Two folding blades hang on this part, and it sits on the motor. Heights count from the motor's top face, which has a 22 mm spigot, 5 mm high, and four M6 threads on a 44 mm circle.

The blades pivot 50 mm to either side of the axis. Their roots are 13 mm thick with a radius of 20 mm, have a 2 mm washer of 20 mm on each side, and swing 103° both ways. A flat plate, 4.76 mm thick, covers them and is screwed down through your part. Each pivot is a shoulder screw from above: shoulder 10 × 30 mm, then 13 mm of M8 thread with a lock nut, which must be able to squeeze the washers. At 2,600 rpm each blade pulls with 7 kN, shared about equally with the plate; the rotor lifts 445 N and takes 24 N m. Failure drops the aircraft. We need 16,000 a year.

Since a broken hub means a crash, I want metal without pores: forged 6061-T6, then milled at its seats, holes and hollow.

Where the arms meet the column, above and below, fillets of 2.5 mm run round it: in sharp inner corners the metal would fold over itself in the forge, and cracks would start. Above the arms, whose top lies 23.4 mm up, they end at 25.8 mm, under the blade roots at 26.4 mm. Beside the column the arms leave a ledge 4.8 mm wide, which takes the fillet and the 1.5 mm rounding of their edge. That is why `HUB_PLAN` has 36 mm there: with 33, the ledge would be only 2.4 mm wide, too narrow for both.

The shoulder screw sets the arm. Plate, washers and root take 4.76 + 17 = 21.76 mm of the 30 mm shoulder. An arm 8.9 mm thick at the pivot makes 30.66, so the nut has 0.66 mm to squeeze the washers before it meets the shoulder. The arm's underside lies 15.5 mm up, which keeps nut and thread clear of the motor.

Half the blade's pull, 3.5 kN, crosses about 220 mm² beside the pivot hole: 16 MPa, low enough for endless starts.

A central column, 41.4 mm high, carries the plate and the four screws. It is at most 29 mm in radius, so the blade roots swing past it. It is hollowed to 30 mm above an 8 mm floor, whose 22 mm bore centres the hub. That bore and both pivots are cut in one set-up, for balance.

CAD program (build123d, mm):

```python
"""Blade hub."""

from math import cos, radians, sin, tan
from build123d import *

PIN_D = 10
SPIGOT_D = 22
PIVOT_X = 50
HUB_PCD = 44
BLADE_SEAT = 26
HUB_ARM_Z = 15.5
HUB_SEAT = 24.4
ROOT_T = 13
WASHER_T = 2
HUB_H = HUB_SEAT + ROOT_T + 2 * WASHER_T
ADD = Mode.ADD
CUT = Mode.SUBTRACT
Z = Vector(0, 0, 1)
BOTH = (-1, 1)


def ring_of(count, r, start=0):
    return [(r * cos(radians(start + 360 * k / count)), r * sin(radians(start + 360 * k / count))) for k in range(count)]


def symmetric(half):
    """The corners at +u, followed by their mirror images."""
    return half + [(-p[0], *p[1:]) for p in reversed(half) if p[0]]


def sketch(corners, inset=0):
    """A face through corners (u, v) or (u, v, radius), drawn in by inset."""
    if sum(a[0] * b[1] - a[1] * b[0] for a, b in zip(corners, corners[1:] + corners[:1])) < 0:
        corners = corners[::-1]
    points, moved, radii = [Vector(c[:2]) for c in corners], [], []
    for k, (point, corner) in enumerate(zip(points, corners)):
        a, b = (point - points[k - 1]).normalized(), (points[(k + 1) % len(points)] - point).normalized()
        moved.append(point + Z.cross(a + b) * (inset / (1 + a.dot(b))))
        radii.append(corner[2] - (inset if a.cross(b).Z > 0 else -inset) if len(corner) > 2 and corner[2] else 0)
    with BuildSketch() as face:
        Polygon(*moved, align=None)
        for point, r in zip(moved, radii):
            if r > 0:
                fillet(face.vertices().sort_by_distance(point)[0], r)
    return face.sketch.face()


def pad(corners, start, end, draft=0, on=Plane.XY, inset=0, edge=0, mode=ADD):
    """An extrusion that narrows by its draft toward its end, where its edge may be rounded."""
    h, foot = abs(end - start), Pos(0, 0, start) * sketch(corners, inset)
    with BuildPart() as feature:
        if draft:
            loft([foot, Pos(0, 0, end) * sketch(corners, inset + h * tan(radians(draft)))], ruled=True)
        else:
            extrude(foot, h, dir=Z if end > start else -Z)
        if edge:
            fillet(feature.faces().sort_by(Axis.Z)[-1 if end > start else 0].edges(), edge)
    add(on.location * feature.part, mode=mode)


def turned(profile, on=Plane.XY, arc=360, mode=ADD):
    """A profile (r, z) revolved about the plane's normal."""
    revolve(on.location * (Plane.XZ * sketch(profile)), Axis(on.origin, on.z_dir), arc, mode=mode)


def pins(spots, d, start, end, draft=0, on=Plane.XY, mode=ADD):
    """Round bosses or holes, d across at their start, narrowing by their draft."""
    h, way = abs(end - start), Z if end > start else -Z
    planes = [Plane((u, v, start), z_dir=way) for u, v in spots]
    made = [Solid.make_cone(d / 2, d / 2 - h * tan(radians(draft)), h, p) if draft else Solid.make_cylinder(d / 2, h, p) for p in planes]
    add([on.location * m for m in made], mode=mode)


CENTRE = [(0, 0)]
HUB_SCREWS = ring_of(4, HUB_PCD / 2, 45)
PIVOTS = [(s * PIVOT_X, 0) for s in BOTH]
HUB_PLAN = symmetric([(0, -36, 30), (PIVOT_X + 15, -13, 14), (PIVOT_X + 15, 13, 14), (0, 36, 30)])
HUB_PARTING, HUB_HOLLOW, HUB_FLOOR = HUB_ARM_Z + 4, 30, 8
machined = True

with BuildPart() as p:
    for end in (HUB_ARM_Z, HUB_SEAT - 1):
        pad(HUB_PLAN, HUB_PARTING, end, 5, edge=1.5)
    turned([(0, 12), (8, 12, 3), (10, -1, 1.5), (27.3, -1, 1), (29, HUB_PARTING), (27.8, HUB_H + 1, 1), (10, HUB_H + 1, 1.5), (8, 28, 3), (0, 28)])
    fillet(p.edges(Select.NEW).filter_by(GeomType.CIRCLE), 2.5)  # where the arms meet the column, so that the metal doesn't fold in the forge
    pins(PIVOTS, 23, HUB_SEAT - 1, HUB_SEAT + 1.1, 20)
    if machined:
        pins(CENTRE, 70, -2, 0, mode=CUT)
        pins(CENTRE, 70, HUB_H, HUB_H + 2, mode=CUT)
        pins(PIVOTS, BLADE_SEAT, HUB_SEAT, HUB_H, mode=CUT)
        pins(CENTRE, HUB_HOLLOW, HUB_FLOOR, HUB_H, mode=CUT)
        for spots, d in ((CENTRE, SPIGOT_D), (HUB_SCREWS, 6.6), (PIVOTS, PIN_D)):
            pins(spots, d, 0, HUB_H, mode=CUT)

result = p.part
```
